- Backs up the control horn of a small aeroplane from the other side of the control surface.
- Surface: soft cedar wedge. Seen from its middle plane, the face slopes at 8 degrees; it is 6.4 mm up at 20 mm behind the hinge and falls toward the trailing edge.
- Screws: two, 2.9 x 22 mm with 5.5 mm heads, square to the middle plane, 20 mm behind the hinge and 14 mm apart. They pass through plate and wood into the horn.
- The heads must seat 9.5 mm above the middle plane, or the screws come out through the horn.
- Load: 50 N on both screws together in flight, 213 N if the surface jams.
- In the airstream; 180 a year.

Two things would go wrong with bare screws. Their heads would sit crooked on an 8 degree slope, and they would sink into the wood: 213 N on some 30 mm2 of head is 7 MPa, more than soft cedar stands across its grain.

So the plate is a wedge. Its underside lies on the slope, and its top is level with the middle plane at 9.5 mm, where the heads seat flat. It is 1.5 mm thick at the front and 4.6 at the rear. At 22 x 24 mm it spreads the same 213 N to 0.4 MPa. Corners of 4 mm radius leave nothing to catch or lift.

The holes are 3.3 mm, so the screws pass freely and clamp the wood between plate and horn.

PA12 is tough enough for a thin edge and needs no paint. Printing it from powder gives the taper directly.

The model, in CadQuery:

```python
"""Horn plate."""

import math
import cadquery as cq

WEDGE_ANGLE = 8
EDGE_T = 1.6
FLAP_CHORD = 60
HORN_X = -20
HORN_W = 22
HORN_SCREW_Y = 7
BACKING_TOP = 9.5


def tan(angle):
    return math.tan(math.radians(angle))


def flap_half(x):
    """Half the thickness of the wedge at x ahead of a hinge."""
    return EDGE_T / 2 + (FLAP_CHORD + x) * tan(WEDGE_ANGLE)


level = BACKING_TOP
hole = 3.3

x0, x1 = HORN_X - HORN_W / 2, HORN_X + HORN_W / 2
wedge = (
    cq.Workplane("XZ")
    .polyline([(x0, flap_half(x0)), (x1, flap_half(x1)), (x1, level), (x0, level)])
    .close()
    .extrude(HORN_W / 2 + 1, both=True)
    .edges("|Z")
    .fillet(4)
    .faces(">Z")
    .workplane(origin=(HORN_X, 0, level))
    .pushPoints([(0, HORN_SCREW_Y), (0, -HORN_SCREW_Y)])
    .hole(hole)
)

result = wedge
```
